- Holds the steering kingpin of a rover's rear wheel to the suspension arm. Two a year, one for each side, from one drawing.
- Datum: kingpin axis, heights from the wheel's axle; the ground is at -65 mm.
- Kingpin: 12 mm, in two 12 x 28 x 8 bearings at heights 81 to 89 and 93 to 101. Its 30 mm flange ends at 79. A spacer ring between the bearings' outer rings, from 89 to 93, carries the upper one.
- Suspension arm: flat underside at 86, 24 mm wide, starting 27 mm from the axis, with M4 threads 40 and 66 mm out, reached from below.
- Servo mount: sits at 98, centred on the upper bearing, with M3 screws 20 mm each side of the axis, in line with the arm. Its ledge over that bearing keeps both from being pushed up out of the bore.
- The wheel's leg sweeps below, its top at 75. A 4 mm pin in it, 19 mm from the axis, rises to 83. Steering must stop at 60° each way; the pin stands square to the arm, to the left or the right by side.
- Load at the ground: 98 N up with 69 N in any level direction.
- Dry sand.

The bearings must stay in line under a heavy tilting load, so both sit in one bore, milled in one setting from a 6061 block. The bore is 28 mm less 0.01 for a light press, and ends on a 1 mm lip. The body stops at 98, which leaves the upper bearing 3 mm proud to centre the servo mount.

A 23 x 6 mm tail runs under the suspension arm. Where the arm begins, the load bends it with 98 N x 27 mm + 69 N x 148 mm = 12.9 N m; on 138 mm³ that is 93 MPa, a third of 6061-T6's yield. The M4 screws are countersunk, flush with the tail's underside.

Two arc slots in the underside, 4.5 mm wide and 4 mm deep, catch the stop pin at 60°. Each side of the rover uses one of them, so one piece serves both. The body is 47 mm across, which leaves 2.25 mm of wall outside the slots.

The part in FreeCAD (millimetres):

```python
"""Rear steering housing."""

import math
import FreeCAD as App
import Part
from FreeCAD import Vector

UP = Vector(0, 0, 1)
DOWN = Vector(0, 0, -1)
PITCH = {2: 0.4, 2.5: 0.45, 3: 0.5, 4: 0.7}  # ISO coarse threads
CLEAR = {2: 2.4, 2.5: 2.9, 3: 3.4, 4: 4.5}  # ISO 273, medium
LEAD_IN = 0.3
LIGHT_GRIP = 0.01
CORNER = 4.5
STEER_SWING = 60
KINGPIN_BEARING = (12, 28, 8)
KINGPIN_BEARING_Z = (81, 93)
STEER_STOP_D, STEER_STOP_R, STEER_SLOT_W, STEER_SLOT_DEPTH = 4, 19, 4.5, 4  # a pin in the leg runs in an arc slot under the housing
HOUSING_D, HOUSING_Z, HOUSING_TOP, HOUSING_SCREW_X = 47, 80, 98, 20
TAIL_W = 23
TAIL_T = 6
REAR_TAIL = 77
REAR_TAIL_SCREWS = [(-40, 0), (-66, 0)]


def polar(r, angle):
    return r * math.cos(math.radians(angle)), r * math.sin(math.radians(angle))


def bolt_circle(d, count, start=90):
    return [polar(d / 2, start + k * 360 / count) for k in range(count)]


def arc(centre, r, start, end):
    """An arc at the housing's underside, from the start angle to the end angle."""
    middle = Vector(*centre, HOUSING_Z)
    return Part.Arc(*[middle + Vector(*polar(r, a), 0) for a in (start, (start + end) / 2, end)]).toShape()


def line(start, end):
    return Part.LineSegment(Vector(*start, HOUSING_Z), Vector(*end, HOUSING_Z)).toShape()


def drill(body, points, way, d, depth, blind=False, sink=0):
    """Holes from the points along the way; a blind one ends in the drill's point, and sink is a 90 degree countersink's diameter."""
    mouth = [(sink, 0), (d, (sink - d) / 2)] if sink else [(d, 0)]
    corners = [(0, 0), *mouth, (d, depth), (0, depth + 0.3 * d * blind), (0, 0)]
    section = Part.Face(Part.makePolygon([Vector(c / 2, 0, z) for c, z in corners]))
    cutter = section.revolve(Vector(0, 0, 0), Vector(0, 0, 1), 360)
    for p in points:
        place = App.Placement(Vector(*p), App.Rotation(UP, way))
        body = body.cut(cutter.transformed(place.toMatrix()))
    return body


def tap(body, points, way, d, depth):
    """Blind threads, drilled three pitches deeper than they are tapped."""
    body = drill(body, points, way, d - PITCH[d], depth + 3 * PITCH[d], blind=True)
    return drill(body, points, way, d, depth)


def on_z(z, points):
    return [(u, v, z) for u, v in points]


tail = REAR_TAIL
screws = REAR_TAIL_SCREWS

seat, reach = KINGPIN_BEARING[1], STEER_SWING - math.degrees((STEER_SLOT_W - STEER_STOP_D) / 2 / STEER_STOP_R)

housing = Part.makeCylinder(HOUSING_D / 2, HOUSING_TOP - HOUSING_Z, Vector(0, 0, HOUSING_Z))

# the tail runs into the round housing through a fillet on each side
side, tip_r = TAIL_W / 2, 2
lean = math.degrees(math.asin((side + CORNER) / (HOUSING_D / 2 + CORNER)))
root = -(HOUSING_D / 2 + CORNER) * math.cos(math.radians(lean))
plan = Part.Wire([
    arc((root, side + CORNER), CORNER, -lean, -90),
    line((root, side), (-tail + tip_r, side)),
    arc((-tail + tip_r, side - tip_r), tip_r, 90, 180),
    line((-tail, side - tip_r), (-tail, tip_r - side)),
    arc((-tail + tip_r, tip_r - side), tip_r, 180, 270),
    line((-tail + tip_r, -side), (root, -side)),
    arc((root, -side - CORNER), CORNER, 90, lean),
    arc((0, 0), HOUSING_D / 2, 180 + lean, 180 - lean),
])
part = housing.fuse(Part.Face(plan).extrude(Vector(0, 0, TAIL_T))).removeSplitter()

part = drill(part, [(0, 0, HOUSING_TOP)], DOWN, seat - 3, HOUSING_TOP - HOUSING_Z)
part = drill(part, [(0, 0, HOUSING_TOP)], DOWN, seat - LIGHT_GRIP, HOUSING_TOP - KINGPIN_BEARING_Z[0], sink=seat + 2 * LEAD_IN)

for middle in (90, 270):
    start, end = middle - reach, middle + reach
    slot = Part.Wire([
        arc((0, 0), STEER_STOP_R + STEER_SLOT_W / 2, start, end),
        arc(polar(STEER_STOP_R, end), STEER_SLOT_W / 2, end, end + 180),
        arc((0, 0), STEER_STOP_R - STEER_SLOT_W / 2, end, start),
        arc(polar(STEER_STOP_R, start), STEER_SLOT_W / 2, start + 180, start + 360),
    ])
    part = part.cut(Part.Face(slot).extrude(Vector(0, 0, STEER_SLOT_DEPTH)))

part = tap(part, on_z(HOUSING_TOP, bolt_circle(2 * HOUSING_SCREW_X, 2, 0)), DOWN, 3, 7)
part = drill(part, on_z(HOUSING_Z, screws), UP, CLEAR[4], TAIL_T, sink=9)

result = part.removeSplitter()
Part.show(result)
```
